- Two identical seats hold a preloaded spring that centres a valve spool. Each slides on the spool's 6 mm tail, in a 16.5 mm pocket.
- At rest their outer faces press on fixed stops 13 mm apart: a ring 10 to 11.6 mm across at one end, a floor with a 10.5 mm hole at the other.
- The spool lifts one seat by an 8.2 mm shoulder, its edge broken 0.3 mm, or the other by a 9 mm clip.
- After 3 mm of travel the seats must meet and stop the spool.
- Spring: 15 mm outside, 1.1 mm wire, 10.6 mm long when fitted, 18 to 23 N.
- Stop load: 227 N at 8 bar pilot pressure, 425 N at proof.
- Greased, −10 to 60 °C, up to 2 cycles a second.
- 40,000 a year.

Length follows from the stops: (13 − 3) / 2 = 5 mm each, so the seats meet after exactly the 3 mm stroke. The flange is 1.2 thick, which leaves the spring its 10.6 mm, and 15.5 across, which backs the whole coil and clears the pocket by 0.5 mm.

A 12.4 mm sleeve guides the spring, 12.8 inside, and its end is the stop face. It is hollowed to 9.4 mm to keep the walls even, 1.2 to 1.8 mm, so that the moulding doesn't sink. The shoulder bears on about 14 mm²: 16 MPa at 8 bar, 30 at proof, to be tested warm. The web round the 6.3 mm bore is the thickest wall, 1.8 mm, because shoulder and clip push there.

Acetal slides on the aluminium tail and stands repeated knocks. The seat is injection moulded with 1 degree of draft on the sleeve, and gated on the flange's rim, away from the stop face.

The part in OpenSCAD (millimetres):

```openscad
// Spring seat. The flange's outer face is at z = 0; the sleeve guides the spring.

$fn = 96;

SPIGOT_L = 5;
STROKE = 3;  // each way
ROOT_R = 0.4;
DRAFT = 1;
POCKET_L = 18;
SEAT_D = 15.5;
SEAT_T = 1.2;
SEAT_BORE = 6.3;
SEAT_WEB = 1.8;
SLEEVE_D = 12.4;
SLEEVE_BORE = 9.4;
SEAT_L = (POCKET_L - SPIGOT_L - STROKE) / 2;  // the seats meet at full stroke and stop the spool

r = SEAT_D / 2;
sleeve = SLEEVE_D / 2;
hollow = SLEEVE_BORE / 2;
bore = SEAT_BORE / 2;
slope = tan(DRAFT);

module section() {
    // Only the inner corners, at the sleeve's roots, are rounded.
    offset(r = -ROOT_R) offset(delta = ROOT_R)
        polygon([
            [bore, 0],
            [r, 0],
            [r, SEAT_T],
            [sleeve, SEAT_T],
            [sleeve - slope * (SEAT_L - SEAT_T), SEAT_L],
            [hollow + slope * (SEAT_L - SEAT_WEB), SEAT_L],
            [hollow, SEAT_WEB],
            [bore, SEAT_WEB]
        ]);
}

module seat() {
    rotate_extrude() section();
}

seat();
```
